This is the pull on a 12 g coffee-pot lid, lifted with a cold fingertip that needs an opening of about 10 mm. It turns on the lid's flat face under a welded tab, whose channel is a 60° vee with a rounded top 1.58 mm above the face. The channel is 17.4 mm long, and the tab reaches 12.8 mm to either side of it, narrowing to round tips. From one end of the channel a slot 1.9 mm wide runs in along it, to 3.5 mm from the tab's centre; the pull should slide into this slot to lock upright. It must fold flat to either side round the tab, reach no more than 25 mm from the channel, and stay at any angle by friction. It meets steam and coffee. The need is 20,000 a year.

The channel calls for round wire of 1.6 mm, which it pinches by 0.02 mm. I bend it from grade 2 titanium into a triangle with 24 mm sides on the centre line. The two ends meet in the middle of one side, hidden in the channel, where they are sprung to add friction.

A triangle folds neatly round the tab's narrowing tip, and its opening takes a 12 mm circle, enough for a fingertip. Folded, it reaches 19.6 mm from the hinge line.

The corners are bent to 2 mm radius, which leaves 17 mm of straight wire, about the channel's length. Upright, the loop slides 5 mm along the channel until one corner's bend reaches the end of the slot. Its leg then stands in the slot with 0.15 mm a side and can't fall over.

The part in FreeCAD (millimetres):

```python
"""Lid loop."""

from math import sqrt
import FreeCAD as App
import Part
from FreeCAD import Vector

LOOP_R = 0.8
LOOP_BEND = 2
LOOP_SIDE = 24
LOOP_GAP = 0.4

height = LOOP_SIDE * sqrt(3) / 2
setback = LOOP_BEND * sqrt(3)  # from a corner of the triangle to the start of its bend
dy, dz = setback / 2, setback * sqrt(3) / 2  # the same length along a sloping side

start = Vector(0, LOOP_GAP / 2, 0)
right_1 = Vector(0, LOOP_SIDE / 2 - setback, 0)
right_mid = Vector(0, LOOP_SIDE / 2 - dy, LOOP_BEND / 2)
right_2 = Vector(0, LOOP_SIDE / 2 - dy, dz)
top_1 = Vector(0, dy, height - dz)
top_mid = Vector(0, 0, height - LOOP_BEND)
top_2 = Vector(0, -dy, height - dz)
left_1 = Vector(0, -LOOP_SIDE / 2 + dy, dz)
left_mid = Vector(0, -LOOP_SIDE / 2 + dy, LOOP_BEND / 2)
left_2 = Vector(0, -LOOP_SIDE / 2 + setback, 0)
end = Vector(0, -LOOP_GAP / 2, 0)

path = Part.Wire([
    Part.LineSegment(start, right_1).toShape(),
    Part.Arc(right_1, right_mid, right_2).toShape(),
    Part.LineSegment(right_2, top_1).toShape(),
    Part.Arc(top_1, top_mid, top_2).toShape(),
    Part.LineSegment(top_2, left_1).toShape(),
    Part.Arc(left_1, left_mid, left_2).toShape(),
    Part.LineSegment(left_2, end).toShape(),
])

profile = Part.Wire([Part.makeCircle(LOOP_R, start, Vector(0, 1, 0))])
result = path.makePipeShell([profile], True, False)
Part.show(result)
```
